A laser sensor's milled housing, 100 a year, is open on one broad side and needs a flush, dust-tight closure whose outside has no raised screws. From the middle of its 312 mm back edge, the housing is 110 mm deep on the left, with a 16 x 10 mm corner cut off, and from x = -6 rises at 22° to 153 mm on the right; an O-ring stands 0.35 mm proud of its rim. M3 threads lie at (-151, 85), (-100, 105), (-20, 105), (55, 129), (125, 148), (151, 60), (120, 20), (0, 20) and (-100, 20), and four M4 pillars at x = ±47 and ±141, y = 6, support the back, where the housing's rim is missing; 5 mm of thickness is free.

The closure has to press an O-ring evenly and look like part of the housing. A flat plate with the housing's own outline does both, and the groove stays in the housing.

I take 4 mm 6061. The countersink for an M4 head is 2.2 mm deep, so 1.8 mm of full hole remains under it. Nine countersunk M3 holes follow the ring, never more than 120 mm apart, and four countersunk M4 holes tie the unsupported back edge to the pillars. All heads end flush.

The plate is routed from sheet stock, with 4 mm radii at the corners and 12 mm at the inner bend of the front, and countersunk from one side. It is then anodised, which suits a part that is wiped clean. No step or pocket is needed, so one clamping makes the whole shape.

The model, in build123d:

```python
"""Head lid.

x and y count from the middle of the back edge, z from half the closed head's thickness of 62, so that the lid lies from z = 27 to its outside at 31.
"""

from math import radians, tan
from build123d import *

PX, NX, PY, NY, PZ, NZ = (Vector(v) for v in ((1, 0, 0), (-1, 0, 0), (0, 1, 0), (0, -1, 0), (0, 0, 1), (0, 0, -1)))
UPRIGHT = (Align.CENTER, Align.CENTER, Align.MIN)
CLEAR = {2.5: 2.9, 3: 3.4, 4: 4.5, 5: 5.5, 6: 6.6, 8: 9, 10: 11}  # ISO 273, medium
FLAT_HEAD = {3: (6.72, 2), 4: (8.96, 2.5), 5: (11.2, 3)}  # ISO 10642: head, key
HEAD_L, HEAD_T, LASER_DEEP, CAMERA_DEEP, HEAD_R = 312, 62, 110, 153, 4
HEAD_KNEE_X, HEAD_KNEE_R, HEAD_SLOPE, HEAD_CORNER = -6, 12, 22, (16, 10)
LID_T = 4
LID_Z = HEAD_T / 2 - LID_T
PILLARS = [(94 * (k - 1.5), 6) for k in range(4)]
LID_SCREWS = [(-151, 85), (-100, 105), (-20, 105), (55, 129), (125, 148), (151, 60), (120, 20), (0, 20), (-100, 20)]


def seat(point, up, across=None):
    """The place of a piece whose own z points along up."""
    return Plane(point, x_dir=across, z_dir=up).location


def boss(points, way, d, length, mode=Mode.ADD):
    with Locations(*(seat(p, way) for p in points)):
        Cylinder(d / 2, length, align=UPRIGHT, mode=mode)


def drill(points, way, d, depth):
    boss(points, way, d, depth, Mode.SUBTRACT)


def countersink(points, way, d, depth):
    head = FLAT_HEAD[d][0]
    drill(points, way, CLEAR[d], depth)
    with Locations(*(seat(p, way) for p in points)):
        Cone(head / 2, CLEAR[d] / 2, (head - CLEAR[d]) / 2, align=UPRIGHT, mode=Mode.SUBTRACT)


def head_outline(inset=0, back=0):
    end, shift = HEAD_L / 2 - inset, inset * tan(radians(HEAD_SLOPE / 2))
    crest = HEAD_KNEE_X + (CAMERA_DEEP - LASER_DEEP) / tan(radians(HEAD_SLOPE))
    front = LASER_DEEP - inset
    corner = [(-end, front)] if inset else [(HEAD_CORNER[0] - end, front), (-end, front - HEAD_CORNER[1])]
    return [(-end, back), (end, back), (end, CAMERA_DEEP - inset), (crest + shift, CAMERA_DEEP - inset), (HEAD_KNEE_X + shift, front), *corner]


def head_slab(level, amount):
    with BuildSketch(Plane.XY.offset(level)) as outline:
        Polygon(*head_outline(), align=None)
        fillet([v for v in outline.vertices() if abs(v.X - HEAD_KNEE_X) > 1], HEAD_R)
        fillet([v for v in outline.vertices() if abs(v.X - HEAD_KNEE_X) < 1], HEAD_KNEE_R)
    extrude(outline.sketch, amount, dir=PZ)


with BuildPart() as lid:
    head_slab(LID_Z, LID_T)
    countersink([(x, y, HEAD_T / 2) for x, y in PILLARS], NZ, 4, LID_T)
    countersink([(x, y, HEAD_T / 2) for x, y in LID_SCREWS], NZ, 3, LID_T)

result = lid.part
```
